- Holds the sliding lock bar of a tool cabinet against the back panel, and takes the pull when someone tugs at a locked drawer.
- The bar is zinc-plated steel, 70 mm wide and 3.04 mm thick, and rises 15 mm to lock. It is flat from 4 mm above the cabinet's floor up to 816 mm, and steps forward above that.
- Hooks stand out from the bar's middle. The windows they are folded from reach 22 mm from its centreline.
- Drawer catches 46 mm wide, on the same centreline, come within 8 mm of the back panel, and within 5 mm if a drawer is pushed too far.
- Pull: 222 N forwards at any one of five hooks.
- The guide is welded to the back panel and gets the body's powder coat, 0.08 mm a face.
- 2,000 a year.

Two separate angle strips would have to be set parallel in the weld jig. One strip with both edges turned over fixes the track's width on the brake instead. It is 1.21 mm DC01, laser cut, with two open hems.

Each hem is 3.94 mm wide inside, which leaves 0.45 mm on either face of the bar. Powder takes 0.08 mm of that, so the bar still slides freely.

The lips reach about 8 mm over the bar's edges and leave 53 mm between them. That clears the hook windows, and a 46 mm catch can pass between the lips when a drawer is slammed too deep.

The guide is 795 mm long and runs from 10 to 805 mm above the floor. It thus backs the bar at all five hooks and stops below the step in its head. How far the lips open under 222 N should be tried on a sample.

The model, in FreeCAD:

```python
"""Bar guide. A strip whose two open hems are the lock bar's track.

Z = 0 is its lower end, 10 mm above the cabinet's floor. Y = 0 is the face on the back panel, and -Y points forwards.
"""

import FreeCAD as App
import Part
from FreeCAD import Vector

FRAME_T = 1.21
FLANGE = 15
BODY_H = 893
CASTER_H = 160
TOP_Z, FLOOR_Z = CASTER_H + BODY_H, CASTER_H + FLANGE
DOUBLER_T = 3.04
LOCK_DROP = 33
LOCK_Z = TOP_Z - LOCK_DROP
BAR_T = DOUBLER_T
BAR_W = 70
BAR_PLAY = 0.45
GUIDE_LIP, GUIDE_Z = 8, (FLOOR_Z + 10, LOCK_Z - 40)

radius, length = BAR_T / 2 + BAR_PLAY, GUIDE_Z[1] - GUIDE_Z[0]
x = BAR_W / 2 - radius / 4
outer = radius + FRAME_T

start = Vector(0, 0, 0)
outer_start = Vector(x, 0, 0)
outer_end = Vector(x, -2 * outer, 0)
lip_outer = Vector(x - GUIDE_LIP, -2 * outer, 0)
lip_inner = Vector(x - GUIDE_LIP, -2 * outer + FRAME_T, 0)
inner_start = Vector(x, -2 * outer + FRAME_T, 0)
inner_end = Vector(x, -FRAME_T, 0)
end = Vector(0, -FRAME_T, 0)

profile = Part.Wire([
    Part.LineSegment(start, outer_start).toShape(),
    Part.Arc(outer_start, Vector(x + outer, -outer, 0), outer_end).toShape(),
    Part.LineSegment(outer_end, lip_outer).toShape(),
    Part.LineSegment(lip_outer, lip_inner).toShape(),
    Part.LineSegment(lip_inner, inner_start).toShape(),
    Part.Arc(inner_start, Vector(x + radius, -outer, 0), inner_end).toShape(),
    Part.LineSegment(inner_end, end).toShape(),
    Part.LineSegment(end, start).toShape(),
])
half = Part.Face(profile).extrude(Vector(0, 0, length))
guide = half.fuse(half.mirror(Vector(0, 0, 0), Vector(1, 0, 0))).removeSplitter()

result = guide
Part.show(result)
```
